Design the fork of a robot wrist. Datum: the bend axis (y) crossing the roll axis (x, forward). Sizes in mm.
- Roll reducer: face x −468, spigot 184 × 12, tail 172 to x −438, 16 M8 on 202.
- Input cartridge: spigot 110, face x −408, six M8 on 130.
- Bearing cartridges: spigot 110, flange 150 on y ±134, at x 0 and −220; six M8 on 130. At x 0, y +134, twelve M10 pass through instead, into a reducer at y 116.
- Gears 114 across, in oil beyond y ±153, at x 0, −110 and −220; the middle ones on 20 mm posts.
- Mitre gears up to 100.5 across, on axes that cross at x −220, y 0. They enter through the cartridge bores.
- Covers: faces y ±152.
- A housing of radius 112, y −118 to 116, swings ±125° between two M10 buffers. An M16 zeroing plunger, seated at x 132, y −135, meets it at y −112. The roll axis's plunger finds a conical mark on the neck at x −428, y 104, z −34.

Peak torque is 3,060 N m about either axis; mass counts. 1,000 yearly.

Mass at the end of the arm and closed oil rooms point to a cored aluminium casting, A356. Sand cores form the gear room and the fork's gap, and the seats are milled from the neck and both cheeks.

- Outer walls are about 12 mm, and 8 mm parts the gear room from the gap. The cheek floors run from y 120 to 134, which leaves at least 2 mm beside the swinging housing.
- At the bend reducer the floor thickens to 18 mm, to meet its face at y 116. Peak torque asks 3,060 / 0.065 / 12 = 3.9 kN of friction from each M10.
- The gap's rear is an arc of radius 64 round x −220, and its flanks open at 125°. They pass 220 × sin 55° − 64 = 116 mm from the bend axis, 4 mm clear of the housing.
- Gear pockets have a radius of 78, to take the 150 mm cartridge flanges. Rims of radius 110 and 98 leave room outside them for the cover screws.
- Oil plugs sit above and below, so one serves as filler and one as drain for the middle room. The gear pockets join it only through their bearings, near mid-height, and keep the oil below these. To change that oil, keep the plugs above and below, and take off each cover over a tray. With a cheek turned up, the oil would run through the bearings into the rooms inside. New oil reaches the pockets through the bearings when the middle room is filled to mid-height.
- The cartridge bores at x −220 go right through a 24 mm wall, and are cut 27 mm deep. At 23 mm they would leave a cast lip 1 mm thick and 102 across, which the largest mitre gear would pass with only 0.7 mm a side, less than a sand core may shift. Bored through at 110, they give it 4.7 mm a side. The 3 mm beyond the wall takes the lip away even where the core has shifted and left the wall thicker.

The model, in CadQuery:

```python
"""Wrist body."""

import math
import cadquery as cq

ARM_LENGTH = 1100
A4_X = 600
A5_Y = 116
TRAVEL = {"A5": (-125, 125)}
STOCK = 4  # on cast faces that are machined
PITCH = {6: 1, 8: 1.25, 10: 1.5, 16: 2}
CLEAR = {10: 11}

# The wrist reducer, a two-stage cycloidal one. Its output face is z = 0 and it lies below that.
HAND_D = 220
HAND_HEIGHT = 62
HAND_NECK = 12  # from the output face to the case's flange
HAND_FLANGE = 20
HAND_SPIGOT = 184
HAND_SPIGOT_LENGTH = 12
HAND_TAIL = 172
HAND_CASE_BOLTS = (202, 16, 8)  # circle, count, thread
HAND_CARRIER_BOLTS = (130, 12, 10)
HAND_SEAT = HAND_NECK + HAND_FLANGE

NOSE_X = 470
WRIST = [(-472, 112, 112, 2), (-435, 109, 109, 2), (-390, 108, 101, 2.1), (-340, 122, 97, 2.6), (-280, 141, 97, 3.4), (-210, 146, 99, 4), (-120, 146, 100, 4)]
CROSS_X = -220
CHEEK_IN = 120
CHEEK_FLOOR = 134
CHEEK_Y = 152
CHEEK = [(0, 0, 110), (CROSS_X, 0, 98)]
POCKET_R = 78
CROTCH_R = 64
SWIVEL_R = 112
CARTRIDGE_D = 110
CARTRIDGE_CIRCLE = 130
NECK_FLOOR = -408
GAUGE_LONG = 115
X, Y = (1, 0, 0), (0, 1, 0)


def facing(origin, normal):
    """The location of a work plane that looks along normal."""
    return cq.Location(cq.Plane(origin, Y if abs(normal[0]) > 0.99 else X, normal))


def shift(x, y, z):
    return cq.Location((x, y, z))


def turn(axis, angle):
    return cq.Location((0, 0, 0), axis, angle)


def polar(r, angle):
    return r * math.cos(math.radians(angle)), r * math.sin(math.radians(angle))


def circle_of(d, count):
    return [polar(d / 2, 180 / count + 360 * k / count) for k in range(count)]


def several(shapes):
    return cq.Workplane().newObject(shapes)


def spun(face, points, spots=((0, 0),)):
    """Solids turned about the face's normal at each spot, from (diameter, height) points."""
    profile = cq.Workplane("XZ").polyline([(d / 2, z) for d, z in points]).close()
    tool = profile.revolve(360, (0, 0, 0), (0, 1, 0)).val()
    return [tool.moved(face * shift(u, v, 0)) for u, v in spots]


def rod(face, d, z0, z1, d1=None):
    """A cylinder, or a cone that ends at d1, along the face's normal."""
    solid = cq.Solid.makeCone(d / 2, d1 / 2, z1 - z0) if d1 else cq.Solid.makeCylinder(d / 2, z1 - z0)
    return solid.moved(face * shift(0, 0, z0))


def taut(circles, inset=0):
    """The outline of a band round circles (u, v, r), anticlockwise."""
    runs = []
    for (u0, v0, r0), (u1, v1, r1) in zip(circles, circles[1:] + circles[:1]):
        out = math.degrees(math.atan2(v1 - v0, u1 - u0) - math.acos((r0 - r1) / math.hypot(u1 - u0, v1 - v0)))
        runs.append((cq.Vector(u0, v0, 0) + cq.Vector(*polar(r0 - inset, out), 0), cq.Vector(u1, v1, 0) + cq.Vector(*polar(r1 - inset, out), 0)))
    edges = []
    for (p, q), (following, _) in zip(runs, runs[1:] + runs[:1]):
        edges += [cq.Edge.makeLine(p, q), cq.Edge.makeTangentArc(q, q - p, following)]
    return cq.Wire.assembleEdges(edges)


def stack(face, circles, levels):
    """A solid through one outline at several (height, inset)."""
    return cq.Solid.makeLoft([taut(circles, inset).moved(face * shift(0, 0, z)) for z, inset in levels], True)


def prism(face, circles, z0, z1):
    return cq.Solid.extrudeLinear(taut(circles), [], cq.Vector(0, 0, z1 - z0)).moved(face * shift(0, 0, z0))


def section(x, y0, y1, z0, z1, n, slope):
    """The outline across X at x. n: 2 an ellipse, 6 nearly square. Both halves lean in from the parting by slope."""
    y, half, mid, edges = (y0 + y1) / 2, (y1 - y0) / 2, (z0 + z1) / 2, []
    for high in (z1 - mid, z0 - mid):
        lean = slope * abs(high)
        turns = [k * math.pi / 400 for k in range(401)]
        rise = [abs(math.sin(t)) ** (2 / n) if 0 < k < 400 else 0 for k, t in enumerate(turns)]
        fine = [complex(y + (half - lean * r) * math.copysign(abs(math.cos(t)) ** (2 / n), math.cos(t)), mid + high * r) for t, r in zip(turns, rise)]
        run = [0]
        for a, b in zip(fine, fine[1:]):
            run.append(run[-1] + abs(b - a))
        points = [fine[0]]
        for k in range(1, 16):
            s = run[-1] * k / 16
            i = sum(r <= s for r in run) - 1
            points.append(fine[i] + (fine[i + 1] - fine[i]) * (s - run[i]) / (run[i + 1] - run[i]))
        points.append(fine[-1])
        ways = [cq.Vector(0, -lean, way * high).normalized() * (run[-1] / 16) for way in (1, -1)]
        edges.append(cq.Edge.makeSpline([cq.Vector(x, p.real, p.imag) for p in points], tangents=ways, parameters=list(range(17)), scale=False))
    return cq.Wire.assembleEdges(edges)


def body(rows, draft=1.5, count=24):
    """A smooth solid along X through rows (x, y0, y1, z0, z1, n), resampled evenly so that it never overshoots them."""
    gaps = [math.hypot(b[0] - a[0], max(abs(v - u) for u, v in zip(a[1:5], b[1:5]))) for a, b in zip(rows, rows[1:])]
    rates = [[(v - u) / h for u, v in zip(a, b)] for a, b, h in zip(rows, rows[1:], gaps)]
    slopes = [rates[0], *([2 * p * q / (p + q) if p * q > 0 else 0 for p, q in zip(a, b)] for a, b in zip(rates, rates[1:])), rates[-1]]
    outlines = []
    for i in range(count):
        s, k = i * sum(gaps) / (count - 1), 0
        while k < len(gaps) - 1 and s > gaps[k]:
            s, k = s - gaps[k], k + 1
        t, h = s / gaps[k], gaps[k]
        row = [(1 + 2 * t) * (1 - t) ** 2 * a + t * (1 - t) ** 2 * h * p + t * t * (3 - 2 * t) * b + t * t * (t - 1) * h * q for a, b, p, q in zip(rows[k], rows[k + 1], slopes[k], slopes[k + 1])]
        outlines.append(section(*row, math.tan(math.radians(draft))))
    return cq.Solid.makeLoft(outlines)


def clearance(face, spots, thread, depth):
    d = CLEAR[thread]
    return spun(face, [(0, 0), (d, 0), (d, -depth), (0, -depth)], spots)


def reamed(face, spots, d, depth):
    return spun(face, [(0, 0), (d + 0.8, 0), (d, -0.4), (d, -depth), (0, -depth)], spots)


def tapped(face, spots, thread, depth, through=False):
    core = round(thread - PITCH[thread] + 0.01, 1)
    core_depth = depth + 2 * PITCH[thread]
    tip = [(0, -depth)] if through else [(core, -depth), (core, -core_depth), (0, -core_depth - 0.3 * core)]
    return spun(face, [(0, 0), (thread, 0), (thread, -depth), *tip], spots)


CENTRE, LEAD_IN = [(0, 0)], 0.8


def milled(floor, d, height, fit=False, spots=CENTRE):
    """A round milled cut that stands on floor. fit: its wall is a seat, with a lead-in."""
    rim = [(d, height - LEAD_IN), (d + 2 * LEAD_IN, height)] if fit else [(d, height)]
    return spun(floor, [(0, 0), (d, 0), *rim, (0, height)], spots)


def dimple(face):
    """The conical mark that a zeroing cartridge's pin finds."""
    return spun(face, [(0, 1), (8, 1), (8, -1), (0, -3.4)])


BUFFER_D = 40
BUFFER_H = 20
INPUT_LENGTH = A4_X - NOSE_X
A4_MARK = -18
A4_GAUGE = INPUT_LENGTH - 43
WRIST_SEAT, NECK_SEAT = facing((A4_X - ARM_LENGTH + HAND_SEAT, 0, 0), (-1, 0, 0)), facing((NECK_FLOOR, 0, 0), (-1, 0, 0))
CHEEK_RIM = {side: facing((0, side * CHEEK_Y, 0), (0, side, 0)) for side in (1, -1)}
CHEEK_BED = {side: facing((0, side * CHEEK_FLOOR, 0), (0, side, 0)) for side in (1, -1)}
CARTRIDGE_SCREWS = circle_of(CARTRIDGE_CIRCLE, 6)
CROSS_SCREWS = [(CROSS_X + u, v) for u, v in CARTRIDGE_SCREWS]
COVER_SCREWS = [polar(100, a) for a in (-90, -30, 30, 90)] + [(CROSS_X / 2, v) for v in (-94, 94)] + [(CROSS_X + polar(88, a)[0], polar(88, a)[1]) for a in (90, 150, 210, 270)]
GEAR_POCKET = [(0, 0, POCKET_R), (CROSS_X, 0, POCKET_R)]
A5_GAUGE = facing((132, -SWIVEL_R - 23, 0), (0, -1, 0))
A4_DIMPLE = shift(NOSE_X + A4_GAUGE + GAUGE_LONG - ARM_LENGTH, 0, 0) * turn(X, A4_MARK - 90) * shift(0, 0, 109)
WRIST_PLUGS = [facing((-300, 0, side * 100), (0, 0, side)) for side in (1, -1)]
A5_BUFFERS = [turn(X, roll) * shift(CROSS_X, 0, 0) * turn(Y, TRAVEL["A5"][1]) * shift(30, 0, CROTCH_R + 3 - BUFFER_H) for roll in (0, 180)]
CHEEK_BACK = facing((0, A5_Y, 0), (0, -1, 0))
WRIST_CUTS = [
    # face and register for the reducer's case
    milled(WRIST_SEAT, HAND_D + 18, STOCK + 1),
    milled(WRIST_SEAT * shift(0, 0, -HAND_SPIGOT_LENGTH - 2), HAND_SPIGOT, HAND_SPIGOT_LENGTH + 2, fit=True),
    milled(NECK_SEAT, 156, 26),
    milled(NECK_SEAT * shift(0, 0, -24), CARTRIDGE_D, 24, fit=True),
    *[milled(bed * shift(0, 0, -27), CARTRIDGE_D, 27, fit=True, spots=[(0, 0), (CROSS_X, 0)]) for bed in CHEEK_BED.values()],  # right through the 24 mm wall at CROSS_X, and 3 over for core shift
    milled(CHEEK_BACK, 176, STOCK - 0.5),
]
WRIST_HOLES = [
    *tapped(WRIST_SEAT, circle_of(*HAND_CASE_BOLTS[:2]), HAND_CASE_BOLTS[2], 18),
    *tapped(NECK_SEAT, CARTRIDGE_SCREWS, 8, 14),
    *[h for side in (1, -1) for h in tapped(CHEEK_RIM[side], COVER_SCREWS, 6, 12) + tapped(CHEEK_BED[side], CROSS_SCREWS, 8, 14)],
    *clearance(CHEEK_BED[1], circle_of(*HAND_CARRIER_BOLTS[:2]), HAND_CARRIER_BOLTS[2], CHEEK_FLOOR - A5_Y),
    *tapped(CHEEK_BED[-1], CARTRIDGE_SCREWS, 8, CHEEK_FLOOR - CHEEK_IN, True),
    *[h for bed in CHEEK_BED.values() for h in reamed(bed, [(CROSS_X / 2, 0)], 20, CHEEK_FLOOR - CHEEK_IN)],
    *tapped(A5_GAUGE, CENTRE, 16, SWIVEL_R + 23 - CHEEK_IN, True),
    *[h for plug in WRIST_PLUGS for h in tapped(plug, CENTRE, 16, 22, True)],
    *[h for seat in A5_BUFFERS for h in tapped(seat, CENTRE, 10, 16)],
    *dimple(A4_DIMPLE),
]


def wrist_shell(wall=0):
    return cq.Workplane(obj=body([(x, wall - w, w - wall, wall - h, h - wall, n) for x, w, h, n in WRIST], draft=1, count=16))


def crotch(wall=0):
    """The gap in which the swivel housing swings."""
    (dx, dz), r = polar(1, TRAVEL["A5"][1]), CROTCH_R - wall
    touch = (CROSS_X + r * dz, -r * dx)
    far = (touch[0] + 130 * dx, touch[1] + 130 * dz)
    half = CHEEK_IN + 10 * wall
    return (
        cq.Workplane("XZ")
        .workplane(offset=-half)
        .moveTo(*touch)
        .lineTo(*far)
        .lineTo(170, far[1])
        .lineTo(170, -far[1])
        .lineTo(far[0], -far[1])
        .lineTo(touch[0], -touch[1])
        .threePointArc((CROSS_X + r, 0), touch)
        .close()
        .extrude(2 * half)
    )


def wrist_skin():
    skin = wrist_shell()
    for rim in CHEEK_RIM.values():
        skin = skin.union(stack(rim, CHEEK, [(-80, 14), (-40, -2), (STOCK, 0)]))
    return (
        skin
        .union(prism(A5_GAUGE, [(11, 12, 7), (-36, 0, 30), (11, -12, 7)], -30, 0))
        .union(several([rod(plug, 44, -10, 0, 34) for plug in WRIST_PLUGS]))
    )


def wrist_rooms():
    gap = (
        crotch()
        .cut(rod(CHEEK_BACK, 168, -8, STOCK - 1, 164))
        .cut(several([rod(bed * shift(CROSS_X, 0, 0), 148, -22, 0, 156) for bed in CHEEK_BED.values()]))
        .union(several([rod(facing((0, 0, 0), (0, -1, 0)), 102, -200, 200), *[rod(seat, BUFFER_D + 4, 0, BUFFER_H, BUFFER_D + 8) for seat in A5_BUFFERS]]))
    )
    middle = cq.Workplane(origin=(NECK_FLOOR + 22, 0, 0)).box(-130 - NECK_FLOOR - 22, 2 * (CHEEK_FLOOR - 24), 300, centered=(False, True, True))
    # the cored oil chamber behind the reducer, with its print
    case_room = rod(WRIST_SEAT, HAND_TAIL + 3, HAND_SEAT - HAND_HEIGHT - 5, STOCK + 30, HAND_TAIL + 7)
    room = (
        wrist_shell(12)
        .intersect(middle)
        .cut(crotch(8))
        .cut(several([rod(plug, 34, -22, 0, 40) for plug in WRIST_PLUGS]))
        .union(several([rod(facing((CROSS_X, 0, 0), Y), 102, -200, 200), rod(NECK_SEAT, 102, -40, 30)]))
        .cut(several([s for seat in A5_BUFFERS for s in spun(seat, [(0, -27), (20, -27), (24, -7), (56, -7), (60, 16), (0, 16)])]))
        .union(several([case_room, rod(NECK_SEAT, 152, 3, 30)]))
        .union(several([stack(bed, GEAR_POCKET, [(3, 3), (50, 2)]) for bed in CHEEK_BED.values()]))
    )
    return [gap, room]


wrist = wrist_skin()
for room in wrist_rooms():
    wrist = wrist.cut(room)
for side in (1, -1):
    wrist = wrist.cut(prism(CHEEK_RIM[side], [(u, v, r + 6) for u, v, r in CHEEK], 0, STOCK + 1))
    wrist = wrist.cut(prism(CHEEK_BED[side], GEAR_POCKET, 0, 30))
for tools in WRIST_CUTS:
    wrist = wrist.cut(several(tools))
wrist = wrist.cut(several(WRIST_HOLES))

result = wrist
```
